Battery and signal leads, 0.9 to 1.8 mm thick with soft silicone insulation, run along a flat plate on a flying robot and drop off its end. The plate's top is a 0.3 mm aluminium sheet that conducts and has a sharp edge, set 0.2 mm inside the foam beneath it; the end is 24 mm wide with 7 mm corner radii, and the next surface lies 7 mm below the top. This part must keep the leads off that edge all round the end, through constant vibration, at next to no mass. Nine are needed each year.

A lead that chafes through here would short to the frame, so the edge needs an insulating cover that follows its curve. I make it an L-section bent round the end in a U. A 0.65 mm lip lies on the top sheet and reaches 2.5 mm in from the foam's edge. A 1 mm wall hangs 1.5 mm down outside, past the metal and onto the foam.

The U covers the last 7 mm, which is the full length of the corner radii. It has 0.15 mm of play round the plate, so it drops on and is bonded. The lip's upper edges are chamfered by 0.3 mm, where the leads lie.

ABS insulates and prints well at this size. It is printed upside down with the lip on the bed, so the wall rises from it without supports. At nine a year a mould makes no sense.

CAD program (CadQuery, mm):

```python
"""Edge guard. Covers the top skin's edge round a tip of the fork; the leads lie on it."""

import cadquery as cq

HALF = 12
FORK_TIP_R = 7
LEAD_IN = 0.3
EDGE_LIP, EDGE_LAP, EDGE_WALL, EDGE_SKIRT, EDGE_PLAY = 0.65, 2.5, 1, 1.5, 0.15  # guards on the fork's tips, where the leads leave its top skin


def fork_tip(grow, bottom, top):
    """The end of one of the fork's legs, with its tip at the origin."""
    return (
        cq.Workplane("XY", origin=(-2 * FORK_TIP_R, 0, bottom))
        .box(4 * FORK_TIP_R + 2 * grow, 2 * (HALF + grow), top - bottom, centered=(True, True, False))
        .edges("|Z")
        .fillet(FORK_TIP_R + grow)
    )


part = (
    fork_tip(EDGE_PLAY + EDGE_WALL, -EDGE_SKIRT, EDGE_LIP)
    .cut(fork_tip(-EDGE_LAP, -EDGE_SKIRT, EDGE_SKIRT))
    .faces(">Z")
    .edges()
    .chamfer(LEAD_IN)
    .cut(fork_tip(EDGE_PLAY, -EDGE_SKIRT, 0))
)

result = part.intersect(
    cq.Workplane("YZ", origin=(-FORK_TIP_R, 0, 0)).rect(4 * HALF, 4 * HALF).extrude(2 * FORK_TIP_R)
)
```
